- A servo's gear wheel that must drive a pinion mounted well above its own teeth, because a fixed bridge stands in between.
- Datum: underside of the wheel's teeth, on its axis; heights in mm.
- Driven by a pinion of 11 teeth, module 0.3, 20°, shift +0.4, 9.0 away, teeth from −0.45 to 1.75.
- Bridge inside: 7.6 across up to 1.35, then a 4.4 boss up to 3.25.
- Carries a pinion stub, 4.225 across its lands, from 3.25 to 5.55.
- On the driving pinion's axis, a gear 6.9 across starts at 1.75 and a wheel 14.48 across at 6.0. Keep 0.4 clear.
- 0.14 N m at stall, 790 rpm, greased; 20,000 a year.

The bridge forces the shape: a cup that drops over it, with teeth round the rim and the pinion's seat in its roof. The 8.2 mm bore clears the bridge by 0.3 mm all round. The outside is 10 mm, leaving a 0.9 mm wall and 0.55 mm to the neighbouring gear. At 5.55 mm high it stays 0.45 mm under the wheel above.

The roof is 2 mm thick, to grip the stub with 0.025 mm of interference.

The centres give 49 teeth, shifted by −0.4, on a 1.3 mm face. Force is only 0.14 N m / 7.35 mm = 19 N, but the flanks are so small that contact pressure reaches an estimated 1,180 MPa. Brass would flow. Alloy steel bar, already quenched and tempered to about 320 HB, is turned and hobbed, so no later hardening can distort the thin cup. Hub, rim and seat are turned in one holding to run true.

The model, in FreeCAD:

```python
"""Second wheel. A cup that stands over the bridge and lifts its pinion to the third wheel."""

import math

import FreeCAD as App
import Part
from FreeCAD import Vector

UPPER_SEAM = 23
GROOVE_H = 0.55
RIM_Z = UPPER_SEAM + GROOVE_H
WELL_DEPTH = 0.5
DECK_Z = RIM_Z - WELL_DEPTH
SHIFT, PRESSURE_ANGLE, ROOT_ROUND = 0.4, 20, 0.5
FAST_BACKLASH = 0.03  # the two fast meshes run freer; little of their play reaches the horn
SECOND_WHEEL = (0.3, 49, -SHIFT, FAST_BACKLASH)  # module, teeth, shift, backlash


def tip_d(gear):
    module, teeth, shift, _ = gear
    return module * (teeth + 2 + 2 * shift)


BUSH_FLANGE_T = 0.3
FACE_GAP = 0.45  # between gears that overlap without meshing: three times their end float
FIRST_STUB_L = 1.1
SECOND_SEAT_D = 4.2
SECOND_WHEEL_B = 1.3
OUTPUT_B = 3.8
FIRST_PINION_B, THIRD_PINION_B = SECOND_WHEEL_B + 2 * FACE_GAP, OUTPUT_B + FACE_GAP
SEAT_CHAMFER = 0.2
FIRST_Z = DECK_Z + BUSH_FLANGE_T
SECOND_WHEEL_Z = FIRST_Z + FIRST_STUB_L + FACE_GAP
THIRD_Z = FIRST_Z + FIRST_STUB_L + FIRST_PINION_B
THIRD_WHEEL_Z = THIRD_Z + THIRD_PINION_B
CUP_D, CUP_H, CUP_BORE, CUP_WEB, CUP_CHAMFER = 10, THIRD_WHEEL_Z - FACE_GAP - SECOND_WHEEL_Z, 8.2, 2, 0.5
CUP_DEPTH = CUP_H - CUP_WEB


def polar(radius, angle):
    return Vector(radius * math.cos(angle), radius * math.sin(angle), 0)


def round_edges(shape, d):
    return [e for e in shape.Edges if isinstance(e.Curve, Part.Circle) and e.isClosed() and math.isclose(e.Curve.Radius, d / 2)]


def teeth_outline(gear):
    """Spur teeth with round roots, one of them on +x."""
    # each involute flank is drawn as one arc through three of its points
    m, z, shift, backlash = gear
    pressure = math.radians(PRESSURE_ANGLE)
    pitch_r, tip_r = m * z / 2, tip_d(gear) / 2
    base_r, root_r = pitch_r * math.cos(pressure), tip_r - 2.25 * m
    flank_r = max(base_r, root_r + ROOT_ROUND * m)
    middle_r = 0.6 * flank_r + 0.4 * tip_r
    thickness = m * (math.pi / 2 + 2 * shift * math.tan(pressure)) - backlash

    def half(r):
        roll = math.acos(base_r / r)
        return thickness / (2 * pitch_r) + math.tan(pressure) - pressure - math.tan(roll) + roll

    edges, step = [], 2 * math.pi / z
    for middle in (k * step for k in range(z)):
        rising = [polar(r, middle - half(r)) for r in (flank_r, middle_r, tip_r)]
        tip = [polar(tip_r, middle + k * half(tip_r)) for k in (-1, 0, 1)]
        falling = [polar(r, middle + half(r)) for r in (tip_r, middle_r, flank_r)]
        root = [polar(flank_r, middle + half(flank_r)), polar(root_r, middle + step / 2), polar(flank_r, middle + step - half(flank_r))]
        edges += [Part.Arc(*points).toShape() for points in (rising, tip, falling, root)]
    return Part.Face(Part.Wire(edges))


cup = Part.makeCylinder(CUP_D / 2, CUP_H)
cup = cup.makeChamfer(CUP_CHAMFER, [max(round_edges(cup, CUP_D), key=lambda e: e.CenterOfMass.z)])

wheel = teeth_outline(SECOND_WHEEL).extrude(Vector(0, 0, SECOND_WHEEL_B))
wheel = wheel.fuse(cup).removeSplitter()
wheel = wheel.cut(Part.makeCylinder(CUP_BORE / 2, CUP_DEPTH))
wheel = wheel.cut(Part.makeCylinder(SECOND_SEAT_D / 2, CUP_H))
wheel = wheel.makeChamfer(SEAT_CHAMFER, [max(round_edges(wheel, SECOND_SEAT_D), key=lambda e: e.CenterOfMass.z)])

result = wheel
Part.show(result)
```
